- Holds four piezo legs in a row against one side of a ceramic runner, and is the reference side of the drive.
- Datum: the chassis' side face, 8 mm from the actuator's axis.
- Chassis: a window 17.1 x 8.1 mm with 2 mm corners locates this part; M1.6 threads lie 11 mm either side of its centre.
- Legs: 2.5 x 5 mm, 3.8 mm apart, bonded on. Their roots are level 2 mm inside the datum, and each has a 0.5 mm foot to be held beyond that.
- Load: 70 N pushing outward, on the inner or the outer pair in turn, and 7.5 N along the row.
- Legs lift by only 4 µm, so the tips may sink by no more than about 1 µm.
- Tips: each leg ends in a bonded alumina pad. The four pads are then lapped as one, to one plane within 0.5 µm, 6.5 mm inside the datum as measured from this part's seat.
- Room outside: a 23 mm tube bore round the axis.
- 200 a year.

Stiffness rules here: with 4 µm of lift, a base that bows would let the idle legs drag. It is milled from solid 303.

A plinth of 17 x 8 mm, 2 mm deep, pilots in the window. Behind it lies a back 2.4 mm thick, so the section, before the leg pockets, is 4.4 mm deep and about ten times as stiff as the plinth alone. The back's edges still clear the tube by about 0.36 mm.

The back runs on to 27 mm as two ears on the chassis face. Counterbores take the M1.6 heads down to 1 mm of floor, inside the tube's room.

Four pockets, 2.55 x 5.05 mm and 0.5 mm deep, place the legs while the adhesive cures. Relieved corners let the square feet go in. Pockets and ear seat are cut in one set-up, so the legs stand square to the datum. Milling and bonding can't level their tips within a part of 4 µm, though; lapping the four bonded pads together does that, with the ear seat as its reference.

CAD program (CadQuery, mm):

```python
"""Fixed base. The plinth pilots in the chassis window and carries four legs on its underside; the thick back keeps their tips in one plane."""

import cadquery as cq

M1_6_CLEAR = 1.8
EDGE = 0.3  # broken edges and lead-ins
GLUE_GAP = 0.05
LEGS = 4
LEG_PITCH = 3.8
LEG_T = 2.5
LEG_W = 5
POCKET, POCKET_R = 0.5, 0.5
BASE_L, BASE_W, BASE_T, BASE_R = 17, 8, 2, 2
BASE_BACK = 2.4  # how far the back stands out of the chassis
BASE_SPAN, EARS_L, EAR_T, EAR_BORE_D = 22, 27, 1, 3.3


def leg_pockets():
    """They place the legs while the glue cures. Their corners are relieved."""
    length, width = LEG_T + GLUE_GAP, LEG_W + GLUE_GAP
    x, y, r = length / 2, width / 2, POCKET_R
    pocket = (
        cq.Workplane("XY")
        .moveTo(-x, -y)
        .threePointArc((-x + r, -y - r), (-x + 2 * r, -y))
        .lineTo(x - 2 * r, -y)
        .threePointArc((x - r, -y - r), (x, -y))
        .lineTo(x, y)
        .threePointArc((x - r, y + r), (x - 2 * r, y))
        .lineTo(-x + 2 * r, y)
        .threePointArc((-x + r, y + r), (-x, y))
        .close()
        .extrude(POCKET)
        .val()
    )
    return (
        cq.Workplane("XY", origin=(0, 0, -BASE_T))
        .rarray(LEG_PITCH, 1, LEGS, 1)
        .eachpoint(lambda loc: pocket.moved(loc), useLocalCoordinates=True)
    )


back = (
    cq.Workplane("XY")
    .rect(EARS_L, BASE_W)
    .extrude(BASE_BACK)
    .edges("|Z")
    .fillet(BASE_R)
    .faces(">Z")
    .workplane(origin=(0, 0, BASE_BACK))
    .rarray(BASE_SPAN, 1, 2, 1)
    .cboreHole(M1_6_CLEAR, EAR_BORE_D, BASE_BACK - EAR_T)
)

plinth = (
    cq.Workplane("XY")
    .rect(BASE_L, BASE_W)
    .extrude(-BASE_T)
    .edges("|Z")
    .fillet(BASE_R)
    .faces("<Z")
    .edges()
    .chamfer(EDGE)
)

result = back.union(plinth).cut(leg_pockets())
```
